Gas enters a small ion pump through this tube, which also holds the pump up when it hangs from its inlet. It must pass at least 50 L/s of nitrogen in molecular flow, and every further litre helps.

Datum: the flat top of the pump body, on which the tube stands and is welded from inside. The body's opening will be cut to suit the tube's bore. The inlet flange's sealing face is 64 mm up. Its socket is 40.1 mm across, with the stop 59.3 mm up. A side tube enters at 29 mm height, square to the axis, with an 18 mm spigot that ends flush with the bore.

The pump weighs 8 kg and its weight acts up to 41 mm off the tube's axis. Outside is 1 bar, and the bake is 250 °C. Quantity: 400 a year.

The flange's socket sets the outside at 40 mm, so any wall thickness comes off the bore. With a 1 mm wall the bore is 38 mm and the conductance is 12.1 x 3.8³ / (6.4 + 5.1) = 58 L/s, in centimetres. A 2 mm wall would bring it down to the 50 L/s limit.

One millimetre is strong enough. The atmosphere puts 0.1 x 20 / 1 = 2 MPa round the tube. The hanging pump bends it with 80 N x 41 mm, about 5 MPa at the side hole before stress concentration.

It is 304L tube, turned to 59.3 mm long, so it stands on the body and stops in the flange's socket. The ends are faced square, which sets the inlet's height and level. The side hole is 18.1 mm, leaving 0.1 mm of play round the spigot for the weld, and goes through one wall only.

The model, in CadQuery:

```python
"""Neck. Stands on the pump body's flat top, which sets its height and squareness; a plug lines up the bores for tacking."""

import cadquery as cq

CF40_T = 12.7
SOCKET_PLAY = 0.1
NECK_D = 40
NECK_BORE = 38
INLET_RISE = 64
STUB_SPIGOT = 18
PORT_RISE = 29
CF40_SOCKET = 8
NECK_L = INLET_RISE - CF40_T + CF40_SOCKET

port = (
    cq.Workplane("YZ")
    .center(0, PORT_RISE)
    .circle((STUB_SPIGOT + SOCKET_PLAY) / 2)
    .extrude(NECK_D)
)

result = (
    cq.Workplane("XY")
    .circle(NECK_D / 2)
    .circle(NECK_BORE / 2)
    .extrude(NECK_L)
    .cut(port)
)
```
